- The barrel of a 25 mm air cylinder; a sealed piston slides in it for 175.7 mm.
- Datum: either end face; both ends are alike.
- A cover screws into each end on M27 × 1. Its spigot reaches 10 mm in, with a 27.32 mm centring land, then an O-ring of 1.5 mm cord on a 25 mm floor between 1.5 and 3.65 mm deep, then the thread up to 9 mm.
- One cover seats on a 0.2 mm shim.
- Piston with bumpers: 18 mm long.
- Both covers' ports must line up within 15 degrees before shimming.
- Bought switch bands clamp outside; they suit a 30 mm tube. The next cylinder's axis is 31 mm away.
- 1.0 MPa inside, and 491 N along the tube.
- 800 a year.

Length follows from what lies between the spigots: 10 + 10 + 175.7 + 18 - 0.2 = 213.5 mm. It is held to 0.05 mm.

Stock 6063 tube, 30 × 3 mm, already fits the bands and clears the next tube by 1 mm. It is sawn, faced to length, opened from 24 to 24.7 mm with a core drill, reamed to 25 mm and threaded, leaving 2.5 mm of wall. The bore is hard anodised and polished to Ra 0.4 for the seal.

Each mouth starts with a 27.4 mm seat, 4 mm deep. It lies ahead of the thread, so the O-ring never drags over the tube's thread, and it squeezes the 1.5 mm cord into 1.2 mm. The wall there is the thinnest under pressure, 1.3 mm: 1.0 × 13.7 / 1.3 = 10.5 MPa. Behind the thread, a tapered lead guides the piston seal into the bore.

A flat 0.5 mm deep and 12 mm long at mid-length is the angular datum from which both threads start.

CAD program (build123d, mm):

```python
"""Tube."""

from build123d import *

BORE, STROKE = 25, 175
OVERSTROKE = 0.7  # the middle of the stroke's tolerance, 0 to +1.4
TRAVEL = STROKE + OVERSTROKE
EDGE = 0.3
TUBE_D = 30  # stock tube; leaves room for the switch bands
DATUM_DEPTH, DATUM_L = 0.5, 12
SHIM_T = 0.2
SPIGOT_L = 10
SPIGOT_THREAD = 27
SPIGOT_PITCH = 1
GASKET_SEAT_D = 27.4
GASKET_SEAT_L = 4
TUBE_THREAD_L, TUBE_CORE_L, TUBE_LEAD_L = 9.5, 10.5, 0.9
PISTON_L = 13
RETAINER_T = 2
BUMPER_T = 1.5
STACK_L = 2 * BUMPER_T + RETAINER_T + PISTON_L
TUBE_L = 2 * SPIGOT_L + TRAVEL + STACK_L - SHIM_T


def half_section(points):
    """A closed outline of (radius, z), to be revolved about Z."""
    with BuildSketch(Plane.XZ) as section:
        Polygon(*points, align=None)
    return section.sketch


def ring_section(bore, outside, length, edge=0):
    with BuildSketch(Plane.XZ) as section:
        with Locations((bore / 2, 0)):
            Rectangle((outside - bore) / 2, length, align=Align.MIN)
        if edge:
            chamfer(section.vertices(), edge)
    return section.sketch


TUBE_MOUTH = [(GASKET_SEAT_D / 2 + EDGE, 0), (GASKET_SEAT_D / 2, 2 * EDGE), (GASKET_SEAT_D / 2, GASKET_SEAT_L),
              (SPIGOT_THREAD / 2, GASKET_SEAT_L), (SPIGOT_THREAD / 2, TUBE_THREAD_L),
              ((SPIGOT_THREAD - SPIGOT_PITCH) / 2, TUBE_THREAD_L), ((SPIGOT_THREAD - SPIGOT_PITCH) / 2, TUBE_CORE_L),
              (BORE / 2, TUBE_CORE_L + TUBE_LEAD_L)]

mouth = half_section([(0, 0), *TUBE_MOUTH, (0, TUBE_MOUTH[-1][1])])
with BuildPart() as tube:
    revolve(ring_section(BORE, TUBE_D, TUBE_L), Axis.Z)
    revolve(mouth, Axis.Z, mode=Mode.SUBTRACT)
    revolve(mirror(mouth, Plane.XY.offset(TUBE_L / 2), mode=Mode.PRIVATE), Axis.Z, mode=Mode.SUBTRACT)
    with Locations((0, -TUBE_D / 2, TUBE_L / 2)):
        Box(TUBE_D, 2 * DATUM_DEPTH, DATUM_L, mode=Mode.SUBTRACT)

result = tube.part
```
